An infrared lamp lights the view of a camera that sits above it behind the same tinted visor, and none of its light may reflect back into the head. The lamp is an upright board, 56 × 18 mm, with LEDs in a row 3.5 mm below its middle and two holes for 2.2 mm screws 17.5 to each side, 1.5 above. The visor's inner face slopes: it lies about 4 mm ahead of the board 8 below its middle, and 7 ahead 3.5 above. Light must leave at about 45° up and down. This piece carries the board and is also steadied by slotted ribs of the head's shell, 11 or more to each side, about 12 and 17 below the board's middle and 3 and 4.5 behind its front, for a 1.6 mm plate leaning back 18° toward its foot. It needs UL 94 V-0 plastic, works in rooms up to 40 °C, and is made 1,500 times a year.

Light strays wherever there is a gap between board and visor, so the hood is a short closed tube between the two. Its front follows the visor's slope and leaves 0.15 mm for a bead of black silicone, which shuts that gap; a clear glue would pass the light. Black V-0 ABS absorbs most of what hits the walls. The grade must be listed V-0 at 1.1 mm, the thickness of the ledge under the board; many ABS grades are listed only from 1.5 mm.

A bead only as wide as the hood's walls would still let some light into the head, through the visor itself. The visor is 2 mm of polycarbonate. A ray that leaves at 45° by the upper edge is partly thrown back by the outer face, and returns to the inner face about 2.4 mm higher, past a wall that is only 1.25 mm thick there. At the sides this step can reach 3.3 mm. So before the hood is pressed on, the black silicone is spread on the visor in a band that reaches 3 mm above the opening and 3.5 mm to each side of it, and absorbs what the outer face throws back. A mask keeps the silicone out of the opening, and from reaching higher, toward the camera's view.

The opening is 29 mm wide and 11.5 high. Its upper edge lies 7 mm above the LEDs and about 7 ahead of the board, which lets light out at 45°. The lower edge is 4.5 below them but the visor is nearer there, so the angle is similar. The side walls are 1.5 mm at the board, and the opening widens forward by 1° for the mould.

Two 4.6 mm bosses beside the tube take the board's screws. Below it hangs a tab 36 mm wide and 1.6 thick at the 18° lean. Its ends enter the shell's slotted ribs by 7 mm on each side, so the glue does not have to hold the hood's position alone.

The model, in FreeCAD:

```python
"""Lamp hood. A short tube from the upright board to the sloping visor.

It is drawn in its place in the robot: the origin is on the head's pan axis at the robot's foot, z is up and -y is forward.
The board's front is at y = -82.5, and its middle at z = 394.5.
"""

import math
import FreeCAD as App
import Part
from FreeCAD import Vector

DRAFT = math.tan(math.radians(0.6))  # of the bosses, a side
PILOT_SMALL = 1.75
BOSS_SMALL = 4.6
THIN_WALL = 2.5  # the head's shell, which lies before the visor
HEAD_R, HEAD_WIDE, HEAD_Z = 96, 1.14, 415
HEAD_CHIN = [(48, 359), (62, 361), (73, 365), (81, 371), (90, 383)]
HEAD_PROFILE = HEAD_CHIN + [(HEAD_R * math.cos(math.radians(a)), HEAD_Z + HEAD_R * math.sin(math.radians(a))) for a in range(-10, 91, 10)]
VISOR_T = 2
VISOR_GLUE = 0.15  # on each face of the visor: before it the glue to the head's shell, behind it black silicone, spread to 3 above the opening and 3.5 to each side
INFRARED_Y = -82.5
INFRARED_Z = 394.5
INFRARED_BOARD = (56, 18)
INFRARED_SCREWS = [(s * 17.5, 1.5) for s in (1, -1)]  # from the board's middle
HOOD_W, HOOD_SILL, HOOD_TOP = 29, 386.5, 398  # its opening lets the light out 45 degrees up and down, and stays under the camera's view
HOOD_WALL, HOOD_FOOT, HOOD_ROUND, HOOD_BOSS = 1.5, 384.3, 1, 4.4
CHIN_DIP, CHIN_R, CHIN_LEAN = 15.5, 85.8, 2.5  # the hood's tab lies parallel to the chin: the angle below the level and the way from the head's centre, and its lean
HOOD_TAB_W = 36
HOOD_TAB_T = 1.6
HOOD_TAB_END = 17
CHIN = (App.Placement(Vector(0, 0, HEAD_Z), App.Rotation(Vector(1, 0, 0), 90 + CHIN_DIP))
        * App.Placement(Vector(0, 0, CHIN_R), App.Rotation(Vector(1, 0, 0), CHIN_LEAN)))


def head_line(inset, count):
    """Points (r, z) along the head's smooth profile, set in by inset, without the last one at the crown."""
    curve = Part.BSplineCurve()
    curve.interpolate(Points=[Vector(r, z, 0) for r, z in HEAD_PROFILE], InitialTangent=Vector(1, 0.1, 0), FinalTangent=Vector(-1, 0, 0))
    edge = curve.toShape()
    points = []
    for k in range(count):
        u = edge.getParameterByLength(edge.Length * k / count)
        p, t = edge.valueAt(u), edge.tangentAt(u)
        points.append((p.x - inset * t.y, p.y + inset * t.x))
    return points


def head_form(inset):
    """The head, up to a small flat under the crown: a loft through a front and a rear half ellipse."""
    rings = []
    for r, z in head_line(inset, 20):
        halves = []
        for s in (1, -1):
            half = Part.BezierCurve()
            half.setPoles([Vector(s * HEAD_WIDE * x * r, s * y * r, z) for x, y in ((1, 0), (1, 2), (-1, 2), (-1, 0))])
            half.setWeight(1, 3)
            half.setWeight(4, 3)
            halves.append(half.toShape())
        rings.append(Part.Wire(halves))
    return Part.makeLoft(rings, True, False, False, 8)


def post(at, way, d, length, draft=DRAFT):
    """A drafted round of diameter d at its tip, that widens along way."""
    return Part.makeCone(d / 2, d / 2 + length * draft, length, at, way)


def pin(at, way, d, length):
    return Part.makeCylinder(d / 2, length, at, way)


def rounded_rectangle(low, high, width, radius, height):
    """A wire around x = 0, from y = low to high, at z = height."""
    x = width / 2 - radius
    corners = ((x, high - radius, 0), (-x, high - radius, 90), (-x, low + radius, 180), (x, low + radius, 270))
    arcs = [Part.makeCircle(radius, Vector(cx, cy, height), Vector(0, 0, 1), a, a + 90) for cx, cy, a in corners]
    edges = []
    for arc, following in zip(arcs, arcs[1:] + arcs[:1]):
        edges += [arc, Part.makeLine(arc.valueAt(arc.LastParameter), following.valueAt(following.FirstParameter))]
    return Part.Wire(edges)


def tapered_block(low, high, wall, taper, length=10):
    """A rounded block forward from the board's front, that narrows by taper degrees a side."""
    inset = length * math.tan(math.radians(taper))
    width, radius = HOOD_W + 2 * wall, HOOD_ROUND + wall
    block = Part.makeLoft([
        rounded_rectangle(low, high, width, radius, 0),
        rounded_rectangle(low + inset, high - inset, width - 2 * inset, radius - inset, length),
    ], True, True)
    block.Placement = App.Placement(Vector(0, INFRARED_Y, 0), App.Rotation(Vector(1, 0, 0), 90))
    return block


def hood_tab():
    """Side view, as (y, z), of the ledge under the infrared board and of the tab that hangs from it; the first three points are its front."""
    chin, lean = CHIN.Base, math.radians(CHIN_DIP + CHIN_LEAN)
    end, ledge = CHIN.multVec(Vector(0, -HOOD_TAB_END, 0)).z, INFRARED_Z - INFRARED_BOARD[1] / 2 - 0.1
    on_tab = lambda z, depth=0: (chin.y + (chin.z - z) * math.tan(lean) + depth / math.cos(lean), z)
    return [(INFRARED_Y, HOOD_FOOT), on_tab(HOOD_FOOT - 0.4), on_tab(end), on_tab(end + 0.05, HOOD_TAB_T), on_tab(ledge - 0.05, HOOD_TAB_T), (INFRARED_Y, ledge)]


hood = tapered_block(HOOD_FOOT, HOOD_TOP + HOOD_WALL, HOOD_WALL, 1)
hood = hood.cut(tapered_block(HOOD_SILL, HOOD_TOP, 0, -1))
hood = hood.common(head_form(THIN_WALL + VISOR_T + 2 * VISOR_GLUE))
for x, z in INFRARED_SCREWS:
    tip = Vector(x, INFRARED_Y - HOOD_BOSS, INFRARED_Z + z)
    hood = hood.fuse(post(tip, Vector(0, 1, 0), BOSS_SMALL, HOOD_BOSS))
    hood = hood.cut(pin(tip, Vector(0, 1, 0), PILOT_SMALL, HOOD_BOSS))
side = [Vector(-HOOD_TAB_W / 2, y, z) for y, z in hood_tab()]
tab = Part.Face(Part.makePolygon(side + side[:1])).extrude(Vector(HOOD_TAB_W, 0, 0))

result = hood.fuse(tab).removeSplitter()
Part.show(result)
```
